Dust and stray light must be kept off a small optical encoder. The cover stands on the encoder's base plate, whose upper face is the datum, with the shaft axis.

Inside, a disc 25.4 mm across turns with its carrier up to 7.9 mm; a boss 13.6 mm across reaches 13.5 mm. The circuit board is 26.4 mm wide, its top 3.1 mm above the datum, and runs out on the upper side, where its sockets begin 19.9 mm from the axis.

Two spring arms on the base stand at the left and right, 7.5 mm above the axis. They leave 15.07 mm from the centre line, and their barbs hook inward to 14.2 mm at 10.6 mm above the datum. The cover must snap under them and come off by hand when they are spread. Air up to 80 °C; 800 a year.

Black polycarbonate, moulded: opaque, tough at the snaps, and a thin shell with a dome comes from the tool in one piece.

The outline is a 15 mm radius round the disc and square above, ending 17.5 mm from the axis, short of the sockets. Walls are 1.5 mm with 1° of draft. The main part is 10.4 mm high, so the barbs close over its shoulder with 0.2 mm of play. That outer edge stays square to give them a hold, while the rim is chamfered by 0.4 mm.

Only the boss needs more height. A 19 mm dome rises to 16.2 mm and leaves 1.2 mm above it. A notch 3.4 mm high in the end wall lets the board out with 0.3 mm above it.

The part in build123d (millimetres):

```python
"""Encoder cover."""

from build123d import *

ENC_R = 15
ENC_WALL = 1.5
DRAFT = 1
SHUT_OFF = 3.5
ENC_FILLET = 0.6
ENC_COVER_TOP, ENC_COVER_H, DOME_D, DOME_H, NOTCH_H, RIM_CHAMFER = 17.5, 10.4, 19, 16.2, 3.4, 0.4


def tombstone(r, top, corner_r):
    """The encoder's outline: round about the shaft, square above it."""
    with BuildSketch() as sketch:
        with BuildLine():
            Polyline((r, 0), (r, top), (-r, top), (-r, 0))
            CenterArc((0, 0), r, 180, 180)
        make_face()
        fillet(sketch.vertices().group_by(Axis.Y)[-1], corner_r)
    return sketch.sketch


def rims(part, *places):
    """The circular edges at (diameter, z)."""
    circles = part.edges().filter_by(GeomType.CIRCLE)
    return [e for e in circles for d, z in places if abs(2 * e.radius - d) < 1e-4 and abs(e.arc_center.Z - z) < 1e-4]


def cover_form(inset):
    """The outside of the encoder's cover, or with an inset the room in it."""
    with BuildPart() as form:
        extrude(tombstone(ENC_R - inset, ENC_COVER_TOP - inset, 2.5 - inset), ENC_COVER_H - inset, taper=DRAFT)
        if inset:  # outside, this edge stays square for the barbs
            fillet(form.edges().group_by(Axis.Z)[-1], ENC_FILLET)
        with BuildSketch(Plane.XY.offset(ENC_COVER_H - inset)):
            Circle(DOME_D / 2 - inset)
        extrude(amount=DOME_H - ENC_COVER_H, taper=DRAFT)
        fillet(form.edges().group_by(Axis.Z)[-1], ENC_WALL + ENC_FILLET - inset)
        fillet(rims(form, (DOME_D - 2 * inset, ENC_COVER_H - inset)), ENC_FILLET + inset)
    return form.part


def cover_notch(length):
    """The board passes here under the cover's end wall."""
    with BuildPart() as notch:
        with BuildSketch(Plane.XZ.offset(2 * ENC_WALL - ENC_COVER_TOP)) as opening:
            Trapezoid(2 * (ENC_R - ENC_WALL) + 0.2, NOTCH_H, 90 - SHUT_OFF, align=(Align.CENTER, Align.MIN))
            fillet(opening.vertices().group_by(Axis.Y)[-1], ENC_FILLET / 2)
        extrude(amount=-length)
    return notch.part


with BuildPart() as cover:
    add(cover_form(0))
    add(cover_form(ENC_WALL), mode=Mode.SUBTRACT)
    chamfer(cover.edges().group_by(Axis.Z)[0], RIM_CHAMFER)
    add(cover_notch(3 * ENC_WALL), mode=Mode.SUBTRACT)

result = cover.part
```
